Design the open-topped tray that hangs the batteries under an aircraft's floor frame. Take x forward from the mast's axis, 40 mm ahead of the cabin's middle, y from the centre line and z from the underside of two rails, whose inner faces lie 600 mm apart. In front the rails butt on a spar, level with them beneath, that spans x = 392 to 472; legs stand under them behind x = −660. Four packs, each 330 × 260 × 130 mm and 25 kg, centre on x = −234 and 200, y = ±160, with M6 feet 177 mm fore and aft; they must lie below z = 0. Two cross members, 20 mm wide and 660 mm long, are welded under the tray's floor at those x positions and hang from it alone. Behind x = −505 it carries control units with M4 feet at x = −578 ± 53, y = ±100 and ±158, and two boards on 100 × 80 mm screw patterns at x = −578, y = ±240. Air ducts of 80 mm enter below at x = 422 and −455, y = ±70; a charging cable's 40 mm grommet sits in the right wall at x = −460, z = −80. A hard landing reaches 11 g. Five a year.

At 11 g the packs pull with about 11 kN. Shared by the whole length of two side walls of 1 mm sheet, that would be 11,000 / (2 × 1,122) = 5 N/mm². But the cross members take the bending of the floor, and bring the pull to the walls at their four ends: 11,000 / (4 × 20 × 1) = 138 N/mm², where 5052 softened by the weld yields at about 90.

So the bare walls would be too weak at those four places, and each has a 3 mm plate of 5052, 60 mm wide and 60 mm high, that stands on the cross member's end. Three of its edges are welded to the wall's outer face. The packs pull downward, so its foot must be welded to the cross member through the full 3 mm when that is fitted. The foot then bears 11,000 / (4 × 20 × 3) = 46 N/mm², and the other three edges spread the pull over 180 mm of weld, for which thin sheet is ample.

I use 1 mm 5052, laser-cut with all its holes and folded on the brake. One folded channel, 1,122 mm long, has no seam along its bottom corners. Its walls stand 600 mm apart inside, in line with the rails' inner faces. Lips turned 18 mm outward lie under the rails and the spar's ends, folded first and welded along the bend, where the pull cannot peel them.

The inside is 134 mm deep, so a 130 mm pack stays 4 mm below the rails. The ends are left open, which keeps the folding simple; separate walls close them. The pack and unit holes are sized for pressed-in nuts, because 1 mm sheet is too thin to tap.

CAD program (CadQuery, mm):

```python
"""Battery tray. Here z counts from the ground, 330 mm below the rails' underside."""

import cadquery as cq

RAIL_W = 50
RAIL_H = 100
BEAM_XS = (-465, -18, 432)
SPAR_W = 80
RAIL_Y = 325
RAIL_TOP = 430
RAIL_IN = RAIL_Y - RAIL_W / 2
RAIL_BOTTOM = RAIL_TOP - RAIL_H
CABLE_HOLE = 40
TRAY_T = 1
TRAY_X = (-650, BEAM_XS[2] + SPAR_W / 2)
TRAY_Z = 195
TRAY_LIP = 18
BEND_R = 2
SPREADER_W = 60  # plates that spread the cross members' pull over the walls
SPREADER_H = 60
SPREADER_T = 3
WELD_ROOT = 0.1  # the plates are drawn so far into the wall, as one piece with it
CHARGE_WAY = (-460, 250)
DUCTS = {"Inlet duct": 422, "Exhaust duct": -455}
DUCT_Y = 70
DUCT_D = 80
PACK_XS = (-234, 200)
PACK_Y = 160
PACK_LUG = 177
CHARGER_AT = (-578, 100)
BATTERY_AT = (-578, 158)
INTERLOCK_AT = (-578, 240)
UNIT_LUG = 53
INTERLOCK_HOLES = [(x, y) for x in (-50, 50) for y in (-40, 40)]
SLIP = 0.2
SIDES = (1, -1)

# screws and ducts of the half at +y
PACK_SCREWS = [(x + s * PACK_LUG, PACK_Y) for x in PACK_XS for s in SIDES]
UNIT_SCREWS = [(x + s * UNIT_LUG, y) for x, y in (BATTERY_AT, CHARGER_AT) for s in SIDES]
INTERLOCK_SCREWS = [(INTERLOCK_AT[0] + x, INTERLOCK_AT[1] + y) for x, y in INTERLOCK_HOLES]
CLINCH_NUTS = {4: (5.4, 7.9, 2), 6: (8.7, 11, 4)}  # hole, body, height
TRAY_HOLES = [(CLINCH_NUTS[6][0], PACK_SCREWS), (CLINCH_NUTS[4][0], UNIT_SCREWS), (4.2, INTERLOCK_SCREWS),
              (DUCT_D + SLIP, [(x, DUCT_Y) for x in DUCTS.values()])]

# half of the bent sheet: floor, wall and lip
wall_out = RAIL_IN + TRAY_T
lip_end = RAIL_IN + TRAY_T / 2 + TRAY_LIP
floor_bend = (RAIL_IN - BEND_R, TRAY_Z + TRAY_T + BEND_R)  # centres of the bends
lip_bend = (wall_out + BEND_R, RAIL_BOTTOM - TRAY_T - BEND_R)
tray = (
    cq.Workplane("YZ", origin=(TRAY_X[0], 0, 0))
    .moveTo(0, TRAY_Z)
    .lineTo(floor_bend[0], TRAY_Z)
    .tangentArcPoint((wall_out, floor_bend[1]), relative=False)
    .lineTo(wall_out, lip_bend[1])
    .tangentArcPoint((lip_bend[0], RAIL_BOTTOM - TRAY_T), relative=False)
    .lineTo(lip_end, RAIL_BOTTOM - TRAY_T)
    .lineTo(lip_end, RAIL_BOTTOM)
    .lineTo(lip_bend[0], RAIL_BOTTOM)
    .tangentArcPoint((RAIL_IN, lip_bend[1]), relative=False)
    .lineTo(RAIL_IN, floor_bend[1])
    .tangentArcPoint((floor_bend[0], TRAY_Z + TRAY_T), relative=False)
    .lineTo(0, TRAY_Z + TRAY_T)
    .close()
    .extrude(TRAY_X[1] - TRAY_X[0])
)

floor = cq.Workplane("XY", origin=(0, 0, TRAY_Z))
for diameter, points in TRAY_HOLES:
    tray = tray.cut(floor.pushPoints(points).circle(diameter / 2).extrude(TRAY_T))

spreader_y = RAIL_IN + TRAY_T + (SPREADER_T - WELD_ROOT) / 2
spreaders = floor.pushPoints([(x, spreader_y) for x in PACK_XS]).box(
    SPREADER_W, SPREADER_T + WELD_ROOT, SPREADER_H, centered=(True, True, False)
)  # its foot is welded to the cross member's top
tray = tray.union(spreaders).mirror("XZ", union=True)

cable_hole = (
    cq.Workplane("XZ", origin=(CHARGE_WAY[0], -RAIL_IN, CHARGE_WAY[1]))
    .circle(CABLE_HOLE / 2)
    .extrude(TRAY_T)
)

result = tray.cut(cable_hole)
```
